A sensor sits in the tip of each fork of a pallet truck, and its 4 mm cable has to run back to the body without being torn off by pallets. Design the cover for the left fork. It lies on the outside of the fork's inner wall, which is 6.35 mm steel, flat from 23 to 71 mm above the floor.

Distances are from the heel wall's rear face toward the tip. The cable comes out of the wall through a slot centred at 919, 34 long, and enters the heel wall at 0 through a 10 mm hole, centred 5 mm out from the fork's wall. Both are 48 above the floor. A weld crosses the wall at 969 and must stay clear. So must the end of the roller arm's shaft, which comes through the wall at 702, 24 above the floor: its shim ring, 28 across, and its circlip lie on the wall, and it stands out 5 mm.

Pallet skids scrape along the cover, so nothing may catch, and it may stand out 10 mm at most. Technicians must be able to change the cable. We build 300 a year.

The section is the same from end to end but for one bevel, which suits an extrusion: one small die, then sawing, drilling and milling that end. Aluminium 6063-T6 extrudes well and is stiff enough to take a scraping skid.

The strip is 27 high and 7 thick, and 964 long. It stops half a millimetre from the heel wall and 4 mm before the weld. Its lower edge, 41 above the floor, passes 3 mm over the shaft's shim ring. A groove in its back, 8 high and 5 deep, lies at the cable's height and leaves 2 mm of metal over it. The cable can be laid in the groove and needs no threading through.

Three M4 countersunk screws go into threads in the fork's wall, near both ends and in the middle. They sit 12 mm above the groove's centre line, so no hole meets the cable. The heads lie flush and the long outer edges are rounded to 1.5 mm, so a skid slides along it. Sawn square, the end toward the tip would be a 7 mm step, where a skewed skid could catch. So this end is bevelled over its last 12 mm, from 7 thick down to 1, and the bevel's edges are broken by 0.5, which leaves a front edge only half a millimetre high. With only 2 mm of metal over the groove, the bevel alone would cut it open over the last 8 mm and leave a thin lip that catches. So an aluminium bar, 20 long, is first glued into the groove, flush with this end, and bevelled with it. The bar is 7.8 x 4.9, which leaves room for the glue, and two of its long edges are chamfered by 1 to clear the groove's rounded corners. For 12 mm it lies between the metal over the groove and the fork's wall, so the glue only has to keep it from sliding. The cable's slot ends 29 mm from the cover's end, so it stays covered and 9 mm clear of the bar. The model below shows cover and bar as one solid.

The part in build123d (millimetres):

```python
"""Left wiring cover. The heel wall's rear face is at x = -43.4 and the tip lies toward -x; the fork's wall is at y = 0 and the cover stands out toward -y; z is the height above the floor."""

from build123d import *

T25 = 25.4
CLEAR = {3: 3.4, 4: 4.5, 5: 5.5, 6: 6.6, 8: 9, 10: 11}  # clearance holes, ISO 273 medium
SEAM = 0.5
HEEL_X = -18
HEEL_BACK = HEEL_X - T25
TIP_CABLE = (-962, 48)
COVER_X, COVER_Z, COVER_T, COVER_GROOVE = (-1008, HEEL_BACK - SEAM), (41, 68), 7, 5
COVER_SCREWS = [(x, 60) for x in (-940, -520, -100)]
COVER_BEVEL = (12, 1, 0.5)  # at the end toward the tip: length, thickness left, and what its edges are broken by
COVER_BAR = 20  # length of the bar that is glued into the groove at this end, before it is bevelled
SUNK_HEAD = {4: (8.96, 2.48, 2.5)}  # ISO 10642
X, Y, Z = Vector(1, 0, 0), Vector(0, 1, 0), Vector(0, 0, 1)
UP = (Align.CENTER, Align.CENTER, Align.MIN)
CUT = Mode.SUBTRACT


def at(origin, z_dir=Z, x_dir=None):
    """A place whose z points along z_dir."""
    return Plane(origin, x_dir or (Y if abs(Vector(z_dir).X) > 0.9 else X), z_dir).location


def across(point, y=0.0):
    """A point of the side view, at y."""
    return point[0], y, point[1]


def round_bar(d, start, way, length, mode=Mode.ADD):
    with Locations(at(start, way)):
        Cylinder(d / 2, length, align=UP, mode=mode)


def hole(d, start, way, depth):
    round_bar(d, start, way, depth, CUT)


def countersunk(size, start, way, depth):
    """A clearance hole for an ISO 10642 screw."""
    head = SUNK_HEAD[size][0] / 2
    with Locations(at(start, way)):
        Cone(head, CLEAR[size] / 2, head - CLEAR[size] / 2, align=UP, mode=CUT)
    hole(CLEAR[size], start, way, depth)


def shape(*corners):
    """A face through corners (u, v), or (u, v, radius) where they are rounded."""
    with BuildSketch() as sketch:
        area = sum(a[0] * b[1] - a[1] * b[0] for a, b in zip(corners, corners[1:] + corners[:1]))
        Polygon(*[c[:2] for c in (corners if area > 0 else corners[::-1])], align=None)
        for u, v, radius in (c for c in corners if len(c) > 2):
            fillet(sketch.vertices().sort_by_distance((u, v, 0))[0], radius)
    return sketch.face()


def cover_section(hand, grooved=True):
    (low, high), z = COVER_Z, TIP_CABLE[1]
    corners = [(0, low), (COVER_T, low, 1.5), (COVER_T, high, 1.5), (0, high), (0, z + 4), (COVER_GROOVE, z + 4, 1), (COVER_GROOVE, z - 4, 1), (0, z - 4)]
    return shape(*[(hand * c[0], *c[1:]) for c in (corners if grooved else corners[:4])])


hand = -1

with BuildPart() as cover:
    with BuildSketch(Plane.YZ.offset(COVER_X[0] + COVER_BAR)):
        add(cover_section(hand))
    extrude(amount=COVER_X[1] - COVER_X[0] - COVER_BAR)
    with BuildSketch(Plane.YZ.offset(COVER_X[0])):  # here the bar fills the groove
        add(cover_section(hand, grooved=False))
    extrude(amount=COVER_BAR)
    length, thickness, edge = COVER_BEVEL
    out = Vector(thickness - COVER_T, hand * length, 0).normalized()
    for y, z, way in (  # the bevel, then its front, lower and upper edges
        (thickness, COVER_Z[0], out),
        (thickness - edge, COVER_Z[0], Y * hand - X),
        (thickness, COVER_Z[0] + edge, out - Z),
        (thickness, COVER_Z[1] - edge, out + Z),
    ):
        split(bisect_by=Plane(origin=(COVER_X[0], hand * y, z), z_dir=way), keep=Keep.BOTTOM)
    for point in COVER_SCREWS:
        countersunk(4, across(point, hand * COVER_T), Y * -hand, COVER_T)

result = cover.part
```
